Between a quadcopter's deck and its soft-skinned battery pack, up to 170 x 60 mm in plan, lies one plate that gives the pack a flat seat, clear of the 1.65 mm high screw heads further along the deck. From the aircraft's centre, it is held by M3 screws at x = ±47, y = ±13 mm that go on through the deck into posts, and 20 mm straps pass through it in line with the deck's slots: 23 x 5.5 mm at x = ±30.5, y = 0 and ±11.5, and 33 x 4.5 mm at x = 0, y = ±9.5. Pack and payload press on it with up to 84 N, outdoors, and the yearly need is 20,000.

Nothing may stand proud under a soft pack, so the four screws are countersunk. Their 6.8 mm sinks go 1.8 mm deep, which settles the thickness: 3 mm leaves 1.2 mm of straight hole under each cone. The same 3 mm lifts the pack 1.35 mm above the deck's other screw heads if the pilot straps it off centre.

Carbon-fibre epoxy sheet is routed to 103 x 37 mm, just long enough to surround the screws. The pack overhangs it all round, and a larger plate would only add weight. The strap slots repeat the deck's, so webbing drops straight through both plates.

The deck backs the plate over its length, so the 84 N mostly presses it flat. The sides are drawn in by 3 mm at the middle, and a groove 0.5 mm deep runs along the centre of the top face.

Square edges of routed carbon fibre can cut the straps, which bend outward over the plate beneath the pack, or the pack's skin, which can start a fire. So the upper edges of the outline and strap slots are rounded to 0.5 mm and sanded smooth. The rounding stays 0.6 mm clear of the screws' sinks. The straps also turn under the deck, so its designer is asked to round the lower edges of the deck's strap slots to 0.5 mm too.

The model, in CadQuery:

```python
"""Battery plate."""

import cadquery as cq

PLATE_T = 3
MID_X, POST_Y = 47, 13
M3_HOLE = 3.2
M3_SINK = 6.8
STRAP_SLOT_W, STRAP_SLOT_Y, STRAP_SLOT_X = 5.5, 11.5, (19, 42)
LONG_SLOT_W, LONG_SLOT_Y, LONG_SLOT_L = 4.5, 9.5, 33
TRAY_L, TRAY_HALF, TRAY_WAIST, TRAY_WAIST_L = 103, 18.5, 15.5, 36     # the pack is 170 x 60 at most in plan, and then clears the blades by 11
TRAY_GROOVE_W, TRAY_GROOVE_DEPTH = 1.2, 0.5
TRAY_ROUND = 0.5                    # upper edges, then sanded smooth, so that they don't cut the straps or the pack's skin
MID_POSTS = [(x, s * POST_Y) for x in (-MID_X, MID_X) for s in (-1, 1)]


def prism(corners, height):
    """A plate through corners (x, y, radius)."""
    body = cq.Workplane("XY").polyline([c[:2] for c in corners]).close().extrude(height)
    for x, y, radius in corners:
        body = body.edges(cq.selectors.NearestToPointSelector((x, y, height / 2))).fillet(radius)
    return body


def both_sides(half):
    """Corners on the +y side, followed by their mirror images."""
    return half + [(x, -y, radius) for x, y, radius in reversed(half)]


def strap_slots(height):
    """The slots that deck and battery plate share, for 20 mm straps."""
    inner, outer = STRAP_SLOT_X
    return (
        cq.Workplane("XY")
        .rarray(inner + outer, STRAP_SLOT_Y, 2, 3)
        .rect(outer - inner, STRAP_SLOT_W)
        .extrude(height)
        .pushPoints([(0, -LONG_SLOT_Y), (0, LONG_SLOT_Y)])
        .rect(LONG_SLOT_L, LONG_SLOT_W)
        .extrude(height)
        .edges("|Z")
        .fillet(1.3)
    )


rear = [(TRAY_WAIST_L / 2 - 2, TRAY_WAIST, 1.5), (TRAY_WAIST_L / 2, TRAY_HALF, 1.5), (TRAY_L / 2, TRAY_HALF, 4), (TRAY_L / 2, 8.5, 2), (TRAY_L / 2 - 3, 6, 2)]
plate = prism(both_sides([(-x, y, radius) for x, y, radius in reversed(rear)] + rear), PLATE_T)
plate = plate.cut(strap_slots(PLATE_T))
plate = plate.faces(">Z").edges().fillet(TRAY_ROUND)      # outline and strap slots

result = (
    plate.faces(">Z")
    .workplane(origin=(0, 0, PLATE_T))
    .slot2D(LONG_SLOT_L + TRAY_GROOVE_W, TRAY_GROOVE_W)
    .cutBlind(-TRAY_GROOVE_DEPTH)
    .pushPoints(MID_POSTS)
    .cskHole(M3_HOLE, M3_SINK, 90)
)
```
